The back wall of a bench dry cabinet holds an electric dryer and lets purge gas out. Positions count from the centre of its 330 x 330 mm opening, seen from behind.

- The frame's grooves are 5 mm wide and 7 mm deep. Corner blocks close them 0.3 mm inside the lines of the opening's edges. A rubber seal fits a 3 mm edge that laps in by 6 mm.
- The dryer weighs under 1 kg and is centred 84.5 mm up. Its plug, 181 x 136 mm, passes through the wall. A sponge gasket outside and a clamp frame inside, both 204 x 159 mm over all, grip the wall round it.
- Ten screw collars of 6 mm diameter join dryer and clamp frame. From the dryer's centre they lie 27 and 81 mm to each side at 72.5 mm above and below, and 95 mm to each side at mid-height.
- An umbrella valve, 40 mm across with a 4 mm stem, sits 110 mm right and 125 mm down. It needs at least 300 mm² of passage beneath it for 120 L/min.
- Pressure: 300 Pa at most. Mass: 0.7 kg at most.
- 2,000 a year.

I cut this wall by laser from 3 mm acrylic. The plain edge fits the seal, and the part weighs about 0.33 kg. Solid steel of that thickness would weigh 2.1 kg.

The sheet measures 342 x 342 mm, with 7 x 7 mm corner notches that clear the corner blocks by 0.7 mm.

The dryer's window is 182 x 137 mm, 0.5 mm clear of the plug all round. Ten notches, 7 mm wide and open to the window, let the 6 mm collars through. The screws therefore tighten on the collars, and the acrylic is only held between the clamp frame and the soft gasket. Rounded notch ends and 4 mm window corners keep stress low where the dryer hangs.

Six 8 mm holes on a 26 mm circle give the vent 302 mm². At 120 L/min the gas leaves them at 6.6 m/s (0.002 m³/s / 302 mm²). The holes reach 17 mm from the valve's centre, so its 20 mm radius leaves a 3 mm sealing rim. A 4 mm hole in the middle takes the stem.

The model, in FreeCAD:

```python
"""Rear panel."""

import FreeCAD as App
import Part
from FreeCAD import Vector

SIZE = 400
FRAME = 35
RAISED = 25
MID = RAISED + SIZE / 2
OPENING = SIZE - 2 * FRAME
PANEL_T = 3
LAP = 6
NOTCH_GAP = 1
VENT_AT = (110, -125)
VENT_PCD = 26
VENT_D = 8
VENT_STEM = 4
DRYER_Z = 309.5
WINDOW = (182, 137)
WINDOW_R = 4
COLLAR_D = 6
MOUNT_SCREWS = [(x, y) for x in (-81, -27, 27, 81) for y in (-72.5, 72.5)] + [(-95, 0), (95, 0)]
BACK = -PANEL_T / 2


def panel_outline(width, edge=0, notch=0):
    """Laps into four grooves and is notched round the corner mouldings; a seal stands out from its edges and notches."""
    x_out = width / 2 + LAP + edge
    y_out = OPENING / 2 + LAP + edge
    x_in = width / 2 - (NOTCH_GAP - notch)
    y_in = OPENING / 2 - (NOTCH_GAP - notch)
    points = [
        (x_out, -y_in), (x_out, y_in), (x_in, y_in),
        (x_in, y_out), (-x_in, y_out), (-x_in, y_in),
        (-x_out, y_in), (-x_out, -y_in), (-x_in, -y_in),
        (-x_in, -y_out), (x_in, -y_out), (x_in, -y_in),
    ]
    return Part.Face(Part.makePolygon([Vector(x, y, BACK) for x, y in points + points[:1]]))


def panel(width, openings=()):
    part = panel_outline(width).extrude(Vector(0, 0, PANEL_T))
    for opening in openings:
        part = part.cut(opening)
    return part.removeSplitter()


def slot(start, end, width):
    """Round-ended slot between two centres."""
    along = (end - start).normalize() * (width / 2)
    side = Vector(-along.y, along.x, 0)
    wire = Part.Wire([
        Part.LineSegment(start - side, end - side).toShape(),
        Part.Arc(end - side, end + along, end + side).toShape(),
        Part.LineSegment(end + side, start + side).toShape(),
        Part.Arc(start + side, start - along, start - side).toShape(),
    ])
    return Part.Face(wire).extrude(Vector(0, 0, PANEL_T))


centre = Vector(0, DRYER_Z - MID, BACK)
window = Part.makeBox(*WINDOW, PANEL_T, centre - Vector(WINDOW[0] / 2, WINDOW[1] / 2, 0))
corners = [e for e in window.Edges if e.BoundBox.ZLength > PANEL_T / 2]
holes = [window.makeFillet(WINDOW_R, corners)]
for x, y in MOUNT_SCREWS:  # open notches pass the casing's collars, so that no screw loads the acrylic
    start = centre + Vector(x if y else 0, 0, 0)
    holes.append(slot(start, centre + Vector(x, y, 0), COLLAR_D + 1))

vent = Vector(*VENT_AT, BACK)
holes.append(Part.makeCylinder(VENT_STEM / 2, PANEL_T, vent))
for i in range(6):
    offset = App.Rotation(Vector(0, 0, 1), i * 60).multVec(Vector(VENT_PCD / 2, 0, 0))
    holes.append(Part.makeCylinder(VENT_D / 2, PANEL_T, vent + offset))

result = panel(OPENING, holes)
Part.show(result)
```
